A delivery robot keeps its electronics in a box low in the frame, where road spray reaches it. The box is folded from 2 mm aluminium sheet, 450 x 320 mm outside and open at the top, with a slit at each folded corner. This part gives the lid its sealing seat.

- The seal is a foam ring, 446 x 316 mm inside and 466 x 336 outside. It is 6 mm thick, and must be squeezed to 4 mm and no further.
- Twelve M4 screws hold the lid from above. From the box's centre they lie at x ±60 and ±180 with y ±175, and at x ±240 with y ±75.
- No screw may pass through the seal.
- The box slides in between frame plates 382 mm apart (in y).
- 20 a year.

The seal needs a flat seat without a break, and the box's top edge is only 2 mm wide and slit at its corners. So I put a closed frame on it, laser cut in one piece from 2 mm 5052 aluminium, which can be TIG welded to the box all round. That weld closes only the top ends of the slits, which run about 100 mm down the corners to the box's floor. So each corner must be TIG welded over its whole height as well, or spray gets in below the seal.

The frame measures 496 x 366 mm, which leaves 8 mm to each frame plate. Its opening is 442 x 312 mm, 2 mm inside the foam's inner edge all round, so the whole seal lies on metal.

Twelve 7.1 mm holes take pressed-in M4 standoffs 6 mm long. They stand 4 mm above the seat, and the lid stops on them at the right squeeze however hard the screws are tightened. The holes' edges stay 3.4 mm outside the foam.

The model, in CadQuery:

```python
"""Box rim. An unbroken seat for the gasket; its standoffs stop the lid at the right squeeze."""

import cadquery as cq

BOX = (450, 320, 105)
BOX_T = 2
BOX_LIP = 23
LID_SCREWS = [(x, s * (BOX[1] / 2 + 15)) for x in (-180, -60, 60, 180) for s in (-1, 1)] + [(s * (BOX[0] / 2 + 15), y) for y in (-75, 75) for s in (-1, 1)]
STANDOFF_HOLE = {3: 4.2, 4: 7.1}


def round_the_box(out, r):
    return (
        cq.Workplane("XY")
        .rect(BOX[0] + 2 * out, BOX[1] + 2 * out)
        .extrude(BOX_T)
        .edges("|Z")
        .fillet(r)
    )


holes = cq.Workplane("XY").pushPoints(LID_SCREWS).circle(STANDOFF_HOLE[4] / 2).extrude(BOX_T)

rim = round_the_box(BOX_LIP, 8).cut(round_the_box(-2 * BOX_T, 3)).cut(holes)

result = rim
```
